- Closes the top of a 3.3 m uncrewed survey boat in salt water and sun. 20 a year.
- Datum: transom's outer face, centreline, keel.
- Lands on the hull's rim at z 500. Half-widths: 538 at x 153, 562 at x 813, 520 at x 1,683, 296 at x 2,565; bow at x 3,214.
- Carries an aerial and a stop button behind the transom, at x -55 and -40.
- Also takes two cleats (x 1,335) and a bow eye (x 3,088), each pulled with up to 3,300 N and backed from below by bonded ribs and a breasthook; two stern guards (x 75, y ±290); a camera (x 2,485); and vents, sockets and a battery switch.
- Bonds to panels at x 0, 880, 2,300 and 2,500.
- A sensor arch stands at z 690 on M8 pairs, x 945 and 1,540 (each ±30), y ±290, pulling up to 460 N per bolt.
- Four lifting shanks, 24 mm, pass through the sides at x 66 and 2,570. They must not load the deck.
- A motor 280 wide and 240 long (307 with its shaft and hose tail), and batteries 520 × 205 × 222, must come out.

A large weatherproof shell, 20 times a year, points to ASA sheet formed over a plug: one cheap tool, and a plastic that stands sunlight. I use 5 mm.

The shape has to leave the plug. Amidships the sides lean in about 42 degrees from upright, and the trunk round the aft hatch tapers 5 degrees. The long edges are rounded 25 mm outside, so the sheet isn't drawn over a sharp corner. At the foot the side flares out 27 mm. The cut edge lies only about 9 mm wide on the hull's rim, which locates the deck; what holds it is a fillet of adhesive inside the flare, which laps each shell by about 30 mm.

The aft opening is 440 × 370 at deck level and about 422 × 352 at the bottom of its trunk, enough for the motor's 280 mm feet. The main opening is 1,310 long and 438 wide aft, then narrows with the bow. A battery passes once it has been moved inboard.

The lifting shanks get 34 mm holes. That leaves 5 mm all round, so the deck can move with heat and takes none of the crane's pull.

The model, in CadQuery:

```python
"""Deck."""

import math
import cadquery as cq

Y = cq.Vector(0, 1, 0)
Z = cq.Vector(0, 0, 1)
SIDES = (-1, 1)  # starboard, port
CLEAR = {5: 5.5, 8: 9, 16: 17.5, 20: 20.5}


def tan(degrees):
    return math.tan(math.radians(degrees))


def facing(at, way, along):
    """The place at a point whose z axis points that way."""
    return cq.Plane(origin=at, xDir=along, normal=way).location


def grid(xs, ys, z=0):
    return [cq.Location((x, y, z)) for x in xs for y in ys]


def on(parents, places):
    """Every place on every parent."""
    return [parent * place for parent in parents for place in places]


DECK_WALL = 5
SHEER = 500
SEAM = 0.18
LIP, LIP_RISE = 27, 17  # both rims flare out under the rub rail
RIM = [(-155, 520), (-60, 526), (150, 538), (380, 549), (540, 555), (620, 558), (730, 561), (800, 562), (950, 563), (1250, 562), (1700, 526), (2050, 457),
       (2240, 404), (2340, 373), (2550, 302), (2850, 196), (3070, 114), (3165, 80), (3216, 50)]
DECK_RIM, DECK_FOOT = [(-204, 170), (-204, 490), *RIM], [(-165, 170), (-165, 465), *RIM]
DECK_TOP, AFT_TOP = 690, 600
FOREDECK_X, FOREDECK_SLOPE = 2340, 10
DECK_EDGE = [(-104, 140), (-104, 365), (-95, 422), (-20, 426), (150, 432), (390, 438), (620, 444), (680, 432), (740, 378), (800, 378), (950, 380), (1250, 380),
             (1700, 368), (2050, 290), (2240, 242), (2340, 220), (2550, 180), (2840, 114), (3040, 66), (3120, 46), (3152, 28)]
STEP_X = 700  # the aft deck ends and the main deck begins
DECK_ROUND = 25
TRUNK, TRUNK_ROUND = (440, 370), 18  # the aft hatch's well: motor, shaft and pumps lift out through it
AFT_HATCH_X = 320
HATCH_OPENING = [(915, 219), (1590, 219), (1940, 167), (2225, 93)]  # its port half; payload, batteries and control box lift out through it


def deck_height(x):
    return AFT_TOP if x < STEP_X else DECK_TOP - max(x - FOREDECK_X, 0) * tan(FOREDECK_SLOPE)


def level(line, z, inside=0):
    """A plan line at the height z."""
    pins = [cq.Vector(x, y, 0) for x, y in [(line[0][0], -line[0][1]), *line, (line[-1][0], -line[-1][1])]]
    out = []
    for a, b, c in zip(pins, pins[1:], pins[2:]):
        n, m = (b - a).normalized().cross(Z), (c - b).normalized().cross(Z)
        out.append((b + (n + m).normalized() * inside + Z * z).toTuple())
    return out


DECK_LINES = [level(DECK_RIM, SHEER + SEAM), level(DECK_FOOT, SHEER + LIP_RISE, LIP), [(x, y, deck_height(x)) for x, y in DECK_EDGE]]
DECK_ROUNDS = (-DECK_ROUND, DECK_ROUND)


def spot(line, u):
    """Point and direction on the fair curve of a line (a cubic B-spline); u runs from 0 on the centreline aft to len(line) on the centreline forward."""
    mirrored = lambda p: (p[0], -p[1], p[2])
    k, t = divmod(u + 0.5, 1)
    pins = [mirrored(line[1]), mirrored(line[0]), *line, mirrored(line[-1]), mirrored(line[-2])][int(k):int(k) + 4]
    at = [(a * (1 - t) ** 3 + b * (3 * t**3 - 6 * t**2 + 4) + c * (3 * t + 3 * t**2 - 3 * t**3 + 1) + d * t**3) / 6 for a, b, c, d in zip(*pins)]
    way = [(b - a) * (1 - t) ** 2 + (c - b) * (1 + 2 * t - 2 * t**2) + (d - c) * t**2 for a, b, c, d in zip(*pins)]
    return cq.Vector(*at), cq.Vector(*way).normalized()


def batten(line, steps=4):
    return [spot(line, k / steps) for k in range(steps * len(line) + 1)]


def at_station(x, line, follow):
    """The spot of what follows a line that lies at x."""
    low, high = 2, len(line)
    for _ in range(22):
        found = follow((low + high) / 2)
        low, high = ((low + high) / 2, high) if found[0].x < x else (low, (low + high) / 2)
    return found


def side_deck(x, z, side):
    """The place on the deck's sloping side at a station and height: z is square to it, x runs forward."""
    def on_slope(u):
        (foot, a), (edge, b) = spot(DECK_LINES[1], u), spot(DECK_LINES[2], u)
        t = (z - foot.z) / (edge.z - foot.z)
        return foot + (edge - foot) * t, a + (b - a) * t, edge - foot

    at, way, slope = (cq.Vector(v.x, side * v.y, v.z) for v in at_station(x, DECK_EDGE, on_slope))
    return facing(at, way.cross(slope) * -side, way)


def fore_deck(x):
    return cq.Location((x, 0, deck_height(x)), (0, 1, 0), FOREDECK_SLOPE)


ARCH_Y = 335
TUBE = 30
ARCH_INSIDE = ARCH_Y - TUBE / 2
ARCH_LEGS = (945, 1540)  # rear, front
BOLT_PAIR = grid((-30, 30), (0,))
FEET = [cq.Location((x, side * ARCH_INSIDE, DECK_TOP), (0, 0, 1), 90 + 90 * side) for x in ARCH_LEGS for side in SIDES]
FOOTING = cq.Location((0, 30, 0))
GUARD_X = 75
GUARD_Y = 290
GUARD_FEET = [facing((GUARD_X, side * GUARD_Y, AFT_TOP), Z, Y) for side in SIDES]
CLEATS = [side_deck(1335, 545, side) for side in SIDES]
EYE_SPOTS = [side_deck(x, z, side) for x, z in ((66, 553), (2570, 578)) for side in SIDES]
EYE_HOLE = 34
BOW_EYE = fore_deck(3088)
BOW_EYE_LEGS = grid((-28, 28), (0,))
FOOTINGS = on(FEET, [FOOTING]) + GUARD_FEET
VENTS = grid((214,), (-305, 305), AFT_TOP) + [cq.Location((1250, 292, DECK_TOP))]
AERIAL, STOP_BUTTON = cq.Location((-55, -222, AFT_TOP)), cq.Location((-40, -140, AFT_TOP))
DECK_GLANDS = grid(range(1615, 1700, 38), (289,), DECK_TOP) + [cq.Location((2190, 180, DECK_TOP))]  # three sockets for the arch's leads, and the camera's gland
ISOLATOR = cq.Location((1100, 292, DECK_TOP))
ISOLATOR_HOLE = 32
CHARGE_SOCKET, CHARGE_THREAD = cq.Location((1030, 292, DECK_TOP)), 32
ISOLATOR_SCREWS = on([ISOLATOR], grid((-27, 27), (-18, 18)))
DECK_HOLES = [  # places, diameter
    (on(FOOTINGS + CLEATS, BOLT_PAIR), CLEAR[8]),
    (on([BOW_EYE], BOW_EYE_LEGS), CLEAR[16]),
    (EYE_SPOTS, EYE_HOLE),
    ([*VENTS, AERIAL, *DECK_GLANDS], CLEAR[20]),
    ([STOP_BUTTON], 22.5),
    ([ISOLATOR], ISOLATOR_HOLE),
    ([CHARGE_SOCKET], CHARGE_THREAD + 0.5),
    (ISOLATOR_SCREWS, CLEAR[5]),
]


def drills(places, d, depth):
    """The cutters for holes of one size."""
    drill = cq.Solid.makeCylinder(d / 2, depth + 0.5, cq.Vector(0, 0, -depth))
    return cq.Compound.makeCompound([drill.moved(place) for place in places])


def fair(points):
    """The port half of a smooth curve that crosses the centreline square."""
    return cq.Edge.makeSpline(points, tangents=[Y * points[1].y, Y * -points[-2].y], parameters=list(range(len(points))), scale=False)


def seams(lines, rounds, inset=0):
    """Where the panels between the lines end and their roundings begin, inset from the outside. The first line is the open rim; the last one bounds a face that is flat across."""
    runs = [batten(line) for line in lines]
    along = [j for j, (_, way) in enumerate(runs[-1]) if way.x > 0.1]
    out = [[] for _ in range(3 * len(lines) - 2)]
    for j, rib in enumerate(zip(*runs)):
        slopes = [b[0] - a[0] for a, b in zip(rib, rib[1:])]
        last = runs[-1][min(max(j, along[0]), along[-1])][1].cross(Y).normalized()
        normal = lambda i, k: slopes[k].cross(rib[i][1]).normalized() if k < len(slopes) else last
        rim = rib[0][0] - normal(0, 0) * inset
        points = [rim + slopes[0] * ((rib[0][0].z - rim.z) / slopes[0].z)]
        for i, radius in enumerate(rounds, 1):
            a, b = normal(i, i - 1), normal(i, i)
            centre = rib[i][0] - (a + b) * (radius / (1 + a.dot(b)))
            points += [centre + n * (radius - inset) for n in (a, (a + b).normalized(), b)]
        for seam, p in zip(out, points):
            seam.append(p)
    return out


def panels(lines, rounds, inset=0):
    """The faces that are lofted through the lines, and the flat face within the rim."""
    edges = [fair(points) for points in seams(lines, rounds, inset)]
    wires, port = [cq.Wire.assembleEdges([e]) for e in edges], []
    for k in range(0, len(wires) - 1, 3):
        port.append(cq.Face.makeRuledSurface(edges[k], edges[k + 1]))
        port += cq.Solid.makeLoft(wires[k + 1:k + 4]).Faces()
    cap = cq.Face.makeRuledSurface(edges[-1], edges[-1].mirror("XZ"))
    base = cq.Face.makeFromWires(cq.Wire.assembleEdges([edges[0], edges[0].mirror("XZ")]))
    return [cap, *port, *(f.mirror("XZ") for f in port)], base


def skin(lines, rounds, inset=0):
    faces, base = panels(lines, rounds, inset)
    return cq.Solid.makeSolid(cq.Shell.makeShell([*faces, base]))


def hollow(outside, inside, z):
    """The wall between two solids that stand on the plane z, open there."""
    is_lying = lambda f: f.geomType() == "PLANE" and abs(f.Center().z - z) < 0.01
    lying = lambda solid: [f for f in solid.Faces() if is_lying(f)]
    faces = [f for solid in (outside, inside) for f in solid.Faces() if not is_lying(f)]
    rims = cq.Compound.makeCompound(lying(outside)).cut(*lying(inside))
    return cq.Solid.makeSolid(cq.Shell.makeShell(faces + rims.Faces()))


def well(inset):
    """The room in the aft hatch's trunk, drafted 5 degrees and open below."""
    sections = []
    for z in (AFT_TOP + 10, SHEER - 60):
        grow = inset - (AFT_TOP - z) * tan(5)
        section = cq.Sketch().rect(TRUNK[0] + 2 * grow, TRUNK[1] + 2 * grow).vertices().fillet(50 + grow)
        sections.append(section.moved(cq.Location((AFT_HATCH_X, 0, z))))
    return cq.Workplane("XY").placeSketch(*sections).loft()


def deck_form(inset):
    return (
        cq.Workplane(obj=skin(DECK_LINES, DECK_ROUNDS, inset))
        .cut(well(inset))
        .edges()
        .filter(lambda e: abs(e.Center().z - AFT_TOP + inset) < 0.1 and e.Length() < TRUNK[0])
        .fillet(TRUNK_ROUND - inset)
        .val()
    )


def hatch_opening():
    corners = [*((x, -y) for x, y in HATCH_OPENING), *HATCH_OPENING[::-1]]
    return cq.Sketch().polygon([*corners, corners[0]]).vertices().fillet(40)


deck = cq.Workplane(obj=hollow(deck_form(0), deck_form(DECK_WALL), SHEER + SEAM))
deck = deck.cut(cq.Workplane("XY", origin=(0, 0, DECK_TOP)).placeSketch(hatch_opening()).extrude(2 * DECK_WALL, both=True))
for places, d in DECK_HOLES:
    deck = deck.cut(drills(places, d, DECK_WALL + 2))

result = deck
```
